Between the copper and the iron of a 380 V motor winding we need insulation in every slot: 12 per motor, 60,000 a year.

The slot is symmetrical about a radius; distances are from the shaft axis. Its flat floor is 20.0 wide at 54.8. The sides run straight to 11.4 wide at 38.7, where the tooth tips turn in to a mouth 3.4 wide at 38.2. The iron's corners are rounded 0.4, and its edges at the ends of the 66 mm stack are sharp.

Moulded end insulators leave 2.7 mm free beyond each end of the stack. A needle then lays 1.06 mm enamelled wire through the mouth and pulls it tight, so nothing may narrow the way in or slip while it winds. The winding is varnished afterwards and must stand 155 °C.

This is a folded sheet: 0.25 mm PET laminate of class F, cut on a steel-rule die and creased hot. Being thin, it takes little of the slot from the copper.

Four creases make it follow the floor, both sides and the undersides of the tooth tips. The lips run up to the mouth and stop there, so wire pulled against a tip meets the liner and not the iron, while the opening stays free. Tucked under the tips, they also keep the liner in the slot until the coils hold it.

The folds have an outside radius of 0.75, more than the iron's 0.4, so the sheet does not have to be forced into a sharp corner.

It is 71 mm long. That puts 2.5 mm beyond each end of the stack, which keeps the wire off the sharp edges and leaves 0.2 to the end insulators.

The part in CadQuery (millimetres):

```python
"""Slot liner. It stands out of the stack at both ends, which keeps the wire off the edges of the iron."""

import math
import cadquery as cq

TEETH = 12
SHEET, SHEETS = 0.5, 132
STACK = SHEET * SHEETS
TOOTH_W, SLOT_MOUTH = 9, 3.4
TIP_EDGE, TIP_ROOT, SLOT_FLOOR = 37.3, 38.9, 55.5  # along the middle of a tooth
LINER_T, LINER_R, LINER_OVER = 0.25, 0.5, 2.5


def polar(radius, angle):
    return radius * math.cos(math.radians(angle)), radius * math.sin(math.radians(angle))


def turned_by(point, angle):
    return polar(math.hypot(*point), math.degrees(math.atan2(point[1], point[0])) + angle)


def lean(height, angle):
    return height * math.tan(math.radians(angle))


def slot_wall():
    """One side of a slot, with the tooth along +X: edge of the tip, root of the tip, corner of the floor."""
    half = 180 / TEETH
    edge = lean(TIP_EDGE, half) - SLOT_MOUTH / 2 / math.cos(math.radians(half))
    return [(TIP_EDGE, edge), (TIP_ROOT, TOOTH_W / 2), (SLOT_FLOOR, TOOTH_W / 2)]


def across_slot(wall):
    """Both sides of a slot that lies along +X, from one side of it."""
    side = [turned_by(p, -180 / TEETH) for p in wall]
    return side + [(x, -y) for x, y in side[::-1]]


def liner_path():
    """The corners of a liner's outside; its lips cover the tips of the teeth up to the slot's mouth."""
    return across_slot(slot_wall())


def offset_left(path, distance):
    """The corners of a path moved sideways to its left, with square ends."""
    points = [cq.Vector(x, y, 0) for x, y in path]
    normals = [cq.Vector(0, 0, 1).cross(b - a).normalized() for a, b in zip(points, points[1:])]
    moved = [
        p + (m + n) * (distance / (1 + m.dot(n)))
        for p, m, n in zip(points, normals[:1] + normals, normals + normals[-1:])
    ]
    return [(p.x, p.y) for p in moved]


def upright_at(points):
    """A test for edges that stand on any of the points."""
    return lambda e: any(math.dist((e.Center().x, e.Center().y), p) < 0.01 for p in points)


outside = liner_path()
inside = offset_left(outside, LINER_T)

# the inner corners are rounded first, as the outer radius would break through a sharp one
result = (
    cq.Workplane("XY")
    .polyline(outside + inside[::-1])
    .close()
    .extrude(STACK + 2 * LINER_OVER)
    .edges("|Z")
    .filter(upright_at(inside[1:-1]))
    .fillet(LINER_R)
    .edges("|Z")
    .filter(upright_at(outside[1:-1]))
    .fillet(LINER_R + LINER_T)
)
```
